An air cylinder lies lengthwise inside a folded steel tray and slides a heavy arm. This part holds the cylinder's front cap to the tray.

Measured from the cylinder's axis, the tray's back is 50 mm behind and the inside of one flange is 185 mm to the side. The inside bend between them has a 6 mm radius. From 100 to 160 mm from the axis toward that flange, a window is cut out of the back. A front cover lies 50 mm in front of the axis, and nothing may stand beyond it.

The cap is 94 mm square, with a 45 mm centring collar and four M10 threads, 16 mm deep, on a 72 mm square. The piston rod passes out through the collar.

The cylinder pulls with 2.7 kN and pushes with 3.0 kN along its axis. Make one part that suits either flange. 80 a year.

The force acts square to the plate, 50 mm from the tray's back, so the plate should be held along two edges. It stands on the back and runs on to the flange, and is welded to both, save where it bridges the window. Counting only 100 mm of the back edge, 3.0 kN x 50 mm gives about 63 MPa in 12 mm S235.

The cap's side lies 3 mm from the tray's back, and a 5 mm fillet there would hold the cap off the plate. So the back edge has a 5 mm bevel on the cap's face, along the 100 mm beside the cap, and the weld in it is ground flush. The cylinder's pull loads that weld with 2.7 kN x 50 mm / 9 mm = 15 kN, or 30 MPa.

The outline is 100 x 235 mm. A 10 mm corner cut clears the tray's inside bend. The front edge ends level with the cover.

A 45.5 mm hole centres the collar, and four 11 mm holes take the cap's M10 screws. With 12 mm of plate, a 25 mm screw still has 13 mm in the cap.

All but the bevel is laser work, and the welder grinds that by hand, so there is no machining. At the other flange the cylinder points the other way, so the plate turns over with it, and the bevel still lies on the cap's face.

CAD program (build123d, mm):

```python
"""Cylinder plate. Stands on the tray's back and against one flange, and takes a cylinder's front cap."""

from build123d import *

SIDES = (-1, 1)
CLEAR = {4: 4.5, 6: 6.6, 8: 9, 10: 11, 12: 13.5, 16: 17.5}  # ISO 273, medium
PLATE_T = 12
TRAY_X = 1491
TRAY_H = 480
TRAY_D = 105
TRAY_T = 5
TRAY_FRONT = TRAY_X - TRAY_D
TRAY_BACK = TRAY_X - TRAY_T
CYL_TG = 72
CYL_COLLAR = 45
CYL_STEP = 50  # one cylinder lies this far over the tray's middle, the other under it
CYL_PLATE_CORNER = 10
CYL_PLATE_BEVEL = 5  # beside the cap, for a weld that is ground flush
CYL_X = (TRAY_FRONT + TRAY_BACK) / 2


def square(side, other=None):
    return [(a * side / 2, b * (other or side) / 2) for a in SIDES for b in SIDES]


half, top = TRAY_BACK - CYL_X, TRAY_H / 2 - TRAY_T - CYL_STEP
with BuildPart() as plate:
    with BuildSketch():
        Polygon((-half, -CYL_STEP), (half, -CYL_STEP), (half, top), (CYL_PLATE_CORNER - half, top), (-half, top - CYL_PLATE_CORNER), align=None)
        Circle((CYL_COLLAR + 0.5) / 2, mode=Mode.SUBTRACT)
        with Locations(*square(CYL_TG)):
            Circle(CLEAR[10] / 2, mode=Mode.SUBTRACT)
    extrude(amount=PLATE_T)
    with BuildSketch(Plane.XZ):  # the bevel, on the cap's face
        Polygon((-half, 0), (CYL_PLATE_BEVEL - half, 0), (-half, CYL_PLATE_BEVEL), align=None)
    extrude(amount=CYL_STEP, both=True, mode=Mode.SUBTRACT)

result = plate.part
```
